Fifteen small rollers a year are wanted for the sideways slide of a walking robot. In each robot, three guide a 384 g carriage along a polycarbonate deck.

- Track: a groove 6.4 mm wide and 1 mm deep. The axle's centre line is 10 mm from the groove's floor.
- Axle: fixed, stainless steel, 5.9 mm in diameter. The roller sits between two end stops 9 mm apart. The one nearer the groove's middle is a shoulder or a washer, 9 mm in diameter; the other is a flat plate or a 9 mm shoulder.
- The groove's middle is 3.2 mm from one stop and 5.8 mm from the other.
- Load: 10 N in normal travel and 20 N when the carriage stalls against its end stop, at up to 110 mm/s.
- Drag per roller: under 1 N in normal travel.
- No grease, as it would spread on the clear deck, and no marks on the track. The robot is used indoors.

Without grease, on a steel axle and a plastic track, acetal is the natural choice: it slides dry on steel and is kind to polycarbonate. A ball bearing would roll more easily but isn't needed. At a friction of 0.2 the drag is 10 x 0.2 x 3 / 10 = 0.6 N.

The tread is 20 mm in diameter and 6 mm wide, which leaves 0.2 mm each side in the groove. The groove lies off the middle of the axle's free length, so a hub on one side makes up the difference. It is 2.6 mm long and 9 mm in diameter, like the shoulder, so it rubs on a small ring and not on the whole side of the roller. Tread and hub together are 8.6 mm, with 0.4 mm of end float.

The bore is 6 mm, with a lead-in at each mouth. Hub, tread and bore are turned in one chucking, so the tread runs true and the carriage doesn't bob. The tread's free edge and the hub's end are chamfered by 0.3 mm.

The model, in FreeCAD:

```python
"""Roller."""

import FreeCAD as App
import Part
from FreeCAD import Vector

LEAD_IN = 0.3
UPPER_TRACK_Y, LOWER_TRACK_Y = 52.2, 45.2
TRACK_W = 6.4
ROLLER_D, ROLLER_W = 20, 6
AXLE_D, AXLE_BODY_D, AXLE_L = 6, 9, 16
AXLE_JOURNAL_L = AXLE_L - (UPPER_TRACK_Y - LOWER_TRACK_Y)


def turned(points):
    """The solid of revolution about Z of a closed (radius, z) half section."""
    wire = Part.makePolygon([Vector(r, 0, z) for r, z in points + points[:1]])
    return Part.Face(wire).revolve(Vector(0, 0, 0), Vector(0, 0, 1), 360)


def seat(d, length):
    """A reamed or bored hole from z = 0 up, with a lead-in at each mouth."""
    r = d / 2
    return turned([(0, 0), (r + LEAD_IN, 0), (r, LEAD_IN), (r, length - LEAD_IN), (r + LEAD_IN, length), (0, length)])


def stepped(*steps, lead_in=LEAD_IN):
    """The half section of a turned pin from (diameter, length) steps along +z, both ends chamfered."""
    points, z = [], 0
    for d, length in steps:
        points += [(d / 2, z), (d / 2, z + length)]
        z += length
    if lead_in:
        r_start, r_end = points[0][0], points[-1][0]
        points[:1] = [(r_start - lead_in, 0), (r_start, lead_in)]
        points[-1:] = [(r_end, z - lead_in), (r_end - lead_in, z)]
    return [(0, 0)] + points + [(0, z)]


ROLLER_HUB_L = AXLE_JOURNAL_L - TRACK_W

roller = turned(stepped((ROLLER_D, ROLLER_W), (AXLE_BODY_D, ROLLER_HUB_L)))
roller = roller.cut(seat(AXLE_D, ROLLER_W + ROLLER_HUB_L))

result = roller
Part.show(result)
```
